Connects a travel gearbox to the toothed pulley that drives a robot's track, and centres that end of the pulley. Distances run along the shaft from the outer face of the pulley's rim plate, positive into the pulley.
- Shaft: 14 mm, ending at +14.4. Its 5 mm key lies from -14.6 to +12.4, with its top 9 mm from the axis.
- Pulley: a 1.9 mm rim plate with a 31.3 mm hole, a 35 mm counterbore to 11.9, then a 31 mm bore. Four M5 threads on a 52 mm circle.
- Frame plate at -17.3. Four 8.5 mm screw heads on a 52 mm circle rise from it to -12.3.
- Torque: 9 N m rated, 20 N m peak, both ways.
- The hub must not creep along the shaft.
- Outdoors, wet; 300 a year.

At 20 N m the key pushes with 20 / 0.007 = 2,860 N. On 27 mm of length and 2 mm of height that is 53 MPa, so 6061-T6 is enough and steel would only add weight.

The hub is turned in one piece, 33.1 mm long. Its spigot, 30.96 mm across, has to be 18 mm long, because it only meets the pulley's 31 mm bore beyond the counterbore. It engages there by about 6 mm. The 64 mm flange is 4 mm thick and takes the four screws.

Behind the flange the body narrows to 30 mm. It passes inside the ring of screw heads on the frame plate and ends 2.2 mm short of that plate. The keyway is broached right through, which suits a plain pull broach. An M4 set screw, 6 mm from the end, bears on the key and keeps the hub in place.

CAD program (build123d, mm):

```python
"""Drive hub. z runs from its gearbox end into the pulley; the outer face of the pulley's rim plate is at z = 15.1."""

import math
from build123d import *

RIM = 1.9
CLEAR = {3: 3.4, 4: 4.5, 5: 5.5, 6: 6.6, 8: 9, 10: 11}
BELT_X = 225
PULLEY_W = 82
PULLEY_PCD = 52
HUB_X, HUB_SET = 167, 6
X, Y, Z = Vector(1, 0, 0), Vector(0, 1, 0), Vector(0, 0, 1)
DOWN = (Align.CENTER, Align.CENTER, Align.MAX)


def at(x, y, z, way=Z, across=None):
    """A place whose z axis points along way."""
    return Location(Plane((x, y, z), z_dir=way, x_dir=across or (Y if abs(way.X) > 0.9 else X)))


def circle_of(pcd, count=4, start=45):
    return [(pcd / 2 * math.cos(a), pcd / 2 * math.sin(a)) for a in (math.radians(start + k * 360 / count) for k in range(count))]


def outline(*points):
    """A polygon; a point's third number rounds that corner."""
    area = sum(a[0] * b[1] - b[0] * a[1] for a, b in zip(points, points[1:] + points[:1]))
    with BuildSketch() as sketch:
        Polygon(*[p[:2] for p in points[::1 if area > 0 else -1]], align=None)
        for x, y, r in (p for p in points if len(p) > 2):
            fillet(sketch.vertices().sort_by_distance((x, y, 0))[0], r)
    return sketch.sketch


def turned(profile):
    """A body of revolution about z from (radius, z) points."""
    with BuildPart() as body:
        revolve(Plane.XZ * outline(*profile), Axis.Z)
    return body.part


def bore(d, depth, *places):
    """Round holes from each place along its -z."""
    with Locations(*places):
        Cylinder(d / 2, depth, align=DOWN, mode=Mode.SUBTRACT)


PULLEY_IN = BELT_X - PULLEY_W / 2
HUB_FACE = PULLEY_IN - RIM - HUB_X
HUB_L = HUB_FACE + 18
DRIVE_HUB = [(7.5, 0), (15, 0), (15, HUB_FACE - 4), (32, HUB_FACE - 4), (32, HUB_FACE), (15.48, HUB_FACE), (15.48, HUB_L - 0.5), (14.98, HUB_L), (7, HUB_L), (7, 0.5)]
KEYWAY = (5, 9.3)  # DIN 6885 for a 14 mm shaft: width, reach from the axis

with BuildPart() as hub:
    add(turned(DRIVE_HUB))
    Box(KEYWAY[1], KEYWAY[0], HUB_L, align=(Align.MIN, Align.CENTER, Align.MIN), mode=Mode.SUBTRACT)
    bore(CLEAR[5], 4, *[at(u, v, HUB_FACE) for u, v in circle_of(PULLEY_PCD)])
    bore(4, 8, at(15, 0, HUB_SET, X))

result = hub.part
```
